Two upright side members hold the forming head of a food trolley. Each joins a feed pipe to a heavier round vessel, which is unbolted from the pipe now and then.

Measured from the pipe's axis, forward and up:
- The pipe is 110 mm in diameter and is welded in.
- The vessel is 140 mm in diameter, its axis 150.1 mm forward and 79.8 mm up. It bolts to the pipe's neck, through a gasket, along the line between the axes.
- A mounting foot, 64 mm high, is welded on beside the member; its back lies 14 mm behind the pipe's axis, and it spans 106 to 170 mm below.
- Between the vessel's flange and its clamp there is 15.5 mm for the member, but only 14 mm at the head of the clamp's hinge pin, below the vessel.
- The unbolted vessel must stay in place by itself, then meet the gasket again.
- Each member carries 280 N, at most 164 mm ahead of the foot's back.
- Twenty a year; hosed daily.

Everything lies in one plane, so a laser-cut 304 plate can hold both pipe and vessel. At 8 mm thick it leaves room on both sides in the 15.5 mm gap: 5 mm to the flange and 2.5 mm to the clamp, or 1 mm at the hinge pin's head.

The pipe gets a closed eye of 110.4 mm. The vessel gets an open cradle, 141 mm wide, that it enters from the front. The cradle's floor rises 18° toward its lip, so an unbolted vessel rolls back to the neck and can't fall forward. The cradle also runs on 2 mm past the vessel's place on the neck side. The vessel then lands on the gasket, not on the plate, even if welding has pulled the plates a little.

Strength is no issue. 280 N × 164 mm is 46 N m, and the plate's stem, 61 mm wide beside the foot, sees about 9 MPa. The cradle's floor tapers to 10 mm at its lip. With all 280 N on the lip's end it is worst off 34 mm further back, where it is 20 mm deep: 9.5 N m give 18 MPa.

The part in build123d (millimetres):

```python
"""Cheek. Holds the manifold (the pipe) in its eye and the barrel (the vessel) in its cradle. X runs forward and Y up; the pipe's axis is at (3, 873)."""

from math import cos, radians, sin
from build123d import *

CARRIER_T = 8
CARRIER_X = -19
LOW_X, LOW_Z, HEAD_PITCH, HEAD_RISE = 3, 873, 170, 28
UP_X, UP_Z = LOW_X + HEAD_PITCH * cos(radians(HEAD_RISE)), LOW_Z + HEAD_PITCH * sin(radians(HEAD_RISE))
MANIFOLD_D = 110
CHEEK_T = 8
CHEEK_PLAY = 0.4
CRADLE_PLAY, CRADLE_RISE, CRADLE_LIP, CRADLE_TIP = 1, 18, 32, 10  # the lip rises, so that the unbolted barrel rolls home against the neck
CRADLE_BACK = 2  # the cradle runs on toward the neck, so that the barrel lands on the gasket however the cheeks have pulled
BARREL_D = 140


def outline(points, plane=Plane.XY):
    """A closed outline; a point's third number rounds that corner."""
    with BuildSketch() as sketch:
        with BuildLine():
            Polyline(*[p[:2] for p in points], close=True)
        make_face()
        for p in points:
            if len(p) > 2:
                fillet(sketch.vertices().sort_by_distance((*p[:2], 0))[0], p[2])
    face = sketch.face()
    return plane * (face if face.normal_at().Z > 0 else -face)


CHEEK_BACK = CARRIER_X + CARRIER_T

cradle, floor = Pos(UP_X, UP_Z) * Rot(0, 0, CRADLE_RISE), (BARREL_D + CRADLE_PLAY) / 2
chin, lip = [tuple((cradle * Pos(CRADLE_LIP, y)).position)[:2] for y in (-floor - CRADLE_TIP, CRADLE_TIP - floor)]
edge = [(CHEEK_BACK, 682), (50, 682, 3), (50, 745, 10), (124, 801, 5), (154, 803, 3), (161, 828, 5), (160, 853, 15), (*chin, 4), lip, (155, UP_Z), (154, 1035, 2), (135, 1037, 3), (82, 1012, 3),
        (63, 947), (68, 938), (50, 926), (45, 930), (-10, 946, 3), (-55, 921, 3), (-61, 857), (-56, 852), (-58, 822, 3), (CHEEK_BACK, 782)]
with BuildPart() as part:
    extrude(outline(edge), amount=CHEEK_T)
    with BuildSketch():
        with Locations((LOW_X, LOW_Z)):
            Circle((MANIFOLD_D + CHEEK_PLAY) / 2)
        with Locations(cradle * Pos(BARREL_D / 2, 0)):
            SlotCenterToCenter(BARREL_D + 2 * CRADLE_BACK, 2 * floor)
    extrude(amount=CHEEK_T, mode=Mode.SUBTRACT)

result = part.part
```
